Each coil of our transformer stands on an insulating board, and cooling air has to get through it. We use 1,800 a year.

The datum is the limb's axis at the top of the lower yoke. The limb measures 65 x 112 mm (x by y) with its side plates. The coil above is 115 x 202 mm outside; its inner former has a bore of 66 x 115 mm, a 1 mm wall and needs support all round. At the front and rear the coil rests on blocks 26 mm wide, from y = 62 to 92. Below the board are supports 30 mm wide, from y = 63 to 83. Both are centred on x = 0. The coil's air ducts lie at y = 61.5, 76 and 87, each 6 mm wide, beside a 20 mm stick in the middle. They open into a space 6 mm high above the board.

The load is 1,480 N, mostly through the blocks. Neighbouring coils are 130 mm away. It is varnished and baked at up to 170 °C.

The board must insulate, carry the blocks' pressure and let air up into the ducts. Each end takes about 740 N over 26 x 20 mm, or 1.4 MPa, so 2 mm of G10 is ample in compression.

The outline is 113 x 196 mm with 11 mm corners. It is 2 mm narrower than the coil and leaves 17 mm to the next board. The opening matches the former's bore, 66 x 115 mm, so the thin former stands on the board all round.

Four vents of 20 x 24 mm sit at x = ±27, y = ±74. They open fully under the middle duct and partly under the other two, and the 6 mm space above spreads the air. Between each pair, 34 mm of board stays solid for the 30 mm supports.

The narrowest web is 4.5 mm. A router cuts it all from flat sheet, with rounded inner corners.

The model, in CadQuery:

```python
"""End board."""

import cadquery as cq

STACK = 110
LIMB = 65  # width of limbs and lower yoke, for 1.67 T
TIE_T = 1
TIE_Y = STACK / 2 + TIE_T
END_BOARD_W, END_BOARD_L, END_BOARD_T, END_BOARD_R = 113, 196, 2, 11
VENT_X, VENT_Y, VENT_W, VENT_L = 27, 74, 20, 24
WEDGE_T = 1.5
BORE_W = LIMB + 1
BORE_L = 2 * (TIE_Y + WEDGE_T)
BORE_R = 2

bore = (
    cq.Workplane("XY")
    .rect(BORE_W, BORE_L)
    .extrude(END_BOARD_T)
    .edges("|Z")
    .fillet(BORE_R)
)

# air enters the ducts here
vents = (
    cq.Workplane("XY")
    .rarray(2 * VENT_X, 2 * VENT_Y, 2, 2)
    .rect(VENT_W, VENT_L)
    .extrude(END_BOARD_T)
    .edges("|Z")
    .fillet(5)
)

board = (
    cq.Workplane("XY")
    .rect(END_BOARD_W, END_BOARD_L)
    .extrude(END_BOARD_T)
    .edges("|Z")
    .fillet(END_BOARD_R)
    .cut(bore)
    .cut(vents)
)

result = board
```
